Needed: a cover for the small window in a robot's wrist through which the last motor's two plugs are pushed home.

Measured from the bend axis, x towards the tool, y up, z across:

- Window 29 × 32 mm, its middle at x = −39.5, in a flat face at y = 28.
- The face runs back from a step at x = −19 to the wrist's tail. A gasket, 1.2 mm when squeezed, lies on it.
- M3 threads at x = −26 and −45, z = ±23.
- The wrist's outside continues over it: top at y = 38, half width 31 mm, with the tail rounded over its last 26 mm and ending at x = −70.
- The wrist swings in a fork whose bottom lies 82 mm from the axis.
- Its mass rides on the wrist, so keep it light. IP65. 300 a year.

Only 8.8 mm lie between the squeezed gasket and the wrist's top, and the outside is rounded in two directions. A small A356 sand casting follows that shape. Over the gasket the rounded tail ends at x = −60, so the cover's farthest edge swings 67 mm from the axis, 15 mm short of the fork.

It is hollowed to a 4 mm wall to save weight. Round each screw the metal stays, about 3 mm beyond the recess, so the hollow keeps clear of the screw holes.

The underside is milled flat for the gasket and begins 0.6 mm behind the step. Four M3 screws stand close beside the window, two on each side, and press the gasket. Their heads sit on 3.5 mm of metal in 6 mm recesses that open to the sides, where the rounded skin falls away.

The part in CadQuery (millimetres):

```python
"""Wrist cover."""

import math
import cadquery as cq

WRIST_SKIN = ((-70, -37, 37, 31, 5), (-24, -38, 38, 31, 5), (0, -38, 38, 31, 4.5), (28, -36, 36, 32.5, 2.7), (44, -34.5, 34.5, 34.5, 2.1), (73, -34.5, 34.5, 34.5, 2))
START = 26  # length over which the start of the skin is rounded off
DRAFT = 1.3  # degrees, on all cast faces
SLOPE = math.tan(math.radians(DRAFT))
CLEARANCE = 3.4
COUNTERBORE = 6
GASKET_GAP = 1.2
COVER_WALL, COVER_SEAM = 4, 0.6
LEVEL, STEP = 28, -19  # the joint face and its step
SCREWS = ((-26, 23), (-26, -23), (-45, 23), (-45, -23))
COVER_FLOOR, RECESS_WALL = 3.5, 3  # under and round the heads of their screws
NOTCH_RUN = 16


def along_y(y):
    return cq.Workplane(cq.Plane((0, y, 0), (1, 0, 0), (0, 1, 0)))


def tongues(y, d, height, taper=0):
    """Round at the screws and running out to the sides."""
    middles = [(x, side + math.copysign(NOTCH_RUN / 2, side)) for x, side in SCREWS]
    return along_y(y).pushPoints(middles).slot2D(NOTCH_RUN + d, d, 90).extrude(height, taper=taper)


def over_joint(lift, inset):
    """All that lies over the cover's joint face and past its step, with a drafted end."""
    x, far, high = STEP - inset, STEP - 400, 80
    points = [(x, LEVEL + lift), (far, LEVEL + lift), (far, LEVEL + high), (x - SLOPE * (high - lift), LEVEL + high)]
    return cq.Workplane("XY").polyline(points).close().extrude(200, both=True)


def outline(slope, x, y0, y1, half_width, n):
    """The outline across X at x. n: 2 an ellipse, 6 nearly square. Both halves lean in from the parting at z = 0 by slope, the draft."""
    y, half, edges = (y0 + y1) / 2, (y1 - y0) / 2, []
    lean = min(slope * half_width, 0.6 * half)
    turns = [k * math.pi / 400 for k in range(401)]
    rise = [abs(math.sin(t)) ** (2 / n) if 0 < k < 400 else 0 for k, t in enumerate(turns)]
    for high in (half_width, -half_width):
        fine = [cq.Vector(x, y + (half - lean * r) * math.copysign(abs(math.cos(t)) ** (2 / n), math.cos(t)), high * r) for t, r in zip(turns, rise)]
        run = [0]
        for a, b in zip(fine, fine[1:]):
            run.append(run[-1] + (b - a).Length)
        points = [fine[0]]
        for k in range(1, 16):
            s = run[-1] * k / 16
            i = next(i for i in range(400) if run[i + 1] > s)
            points.append(fine[i] + (fine[i + 1] - fine[i]) * ((s - run[i]) / (run[i + 1] - run[i])))
        points.append(fine[-1])
        ways = [cq.Vector(0, -lean, way * high).normalized() * (run[-1] / 16) for way in (1, -1)]
        edges.append(cq.Edge.makeSpline(points, tangents=ways, parameters=list(range(17)), scale=False))
    return cq.Wire.assembleEdges(edges)


def rounded(row, depth):
    """Rows that close an end over depth, as a barrel about Z."""
    x, y0, y1, half_width, n = row
    y, out = (y0 + y1) / 2, []
    for f in (0.12, 0.2, 0.3, 0.4, 0.5, 0.6, 0.7, 0.8, 0.87, 0.93, 0.97, 0.99, 1):
        out.append((x + depth * (1 - math.sqrt(1 - f * f)), y + (y0 - y) * f, y + (y1 - y) * f, half_width * (1 - (1 - f) ** 4 * 1.3), n))
    return out


def even(rows):
    """Rows at even steps, on curves that pass through the given ones and never overshoot them."""
    steps = [math.hypot(b[0] - a[0], max(abs(v - u) for u, v in zip(a[1:4], b[1:4]))) for a, b in zip(rows, rows[1:])]
    rates = [[(v - u) / h for u, v in zip(a, b)] for a, b, h in zip(rows, rows[1:], steps)]
    slopes = [rates[0], *([2 * p * q / (p + q) if p * q > 0 else 0 for p, q in zip(a, b)] for a, b in zip(rates, rates[1:])), rates[-1]]
    out, count = [], min(max(round(sum(steps) / 15), 20), 40)
    for i in range(count):
        s, k = i * sum(steps) / (count - 1), 0
        while k < len(steps) - 1 and s > steps[k]:
            s, k = s - steps[k], k + 1
        t, h = s / steps[k], steps[k]
        out.append([(1 + 2 * t) * (1 - t) ** 2 * a + t * (1 - t) ** 2 * h * p + t * t * (3 - 2 * t) * b + t * t * (t - 1) * h * q
                    for a, b, p, q in zip(rows[k], rows[k + 1], slopes[k], slopes[k + 1])])
    return out


def neighbours(rows):
    return [(rows[max(k - 1, 0)], rows[min(k + 1, len(rows) - 1)]) for k in range(len(rows))]


def lofted(wall=0):
    """A smooth solid along X through the skin's rows; with wall, the room inside it."""
    rows = [(r[0], *(r[i] + way * wall * min(math.hypot(1, (b[i] - a[i]) / (b[0] - a[0])), 1.6) for i, way in ((1, 1), (2, -1), (3, -1))), r[4])
            for r, (a, b) in zip(WRIST_SKIN, neighbours(WRIST_SKIN))]
    first, *rest = rows
    rows = even(rounded((first[0] + wall, *first[1:]), START - wall) + rest)
    steep = [min(math.hypot(1, max(abs(b[1] - a[1]), abs(b[2] - a[2])) / (b[0] - a[0])), 4) for a, b in neighbours(rows)]
    return cq.Workplane(obj=cq.Solid.makeLoft([outline(SLOPE * s, *r) for r, s in zip(rows, steep)]))


def cover_outside():
    return lofted().intersect(over_joint(GASKET_GAP, COVER_SEAM), clean=False)


def cover_room():
    room = lofted(COVER_WALL).intersect(over_joint(GASKET_GAP - 1, COVER_SEAM + COVER_WALL), clean=False)
    wide = COUNTERBORE + 2 * RECESS_WALL
    return room.cut(tongues(LEVEL - 5, wide, 65, -DRAFT), clean=False)


def cover():
    seat = LEVEL + GASKET_GAP + COVER_FLOOR
    high = max(row[2] for row in WRIST_SKIN) - LEVEL - COVER_FLOOR
    recesses = tongues(seat, COUNTERBORE, high + 0.2)
    holes = along_y(seat - COVER_FLOOR - 1).pushPoints(SCREWS).circle(CLEARANCE / 2).extrude(COVER_FLOOR + 1.2)
    return cover_outside().cut(cover_room()).cut(recesses, clean=False).cut(holes, clean=False)


result = cover()
```
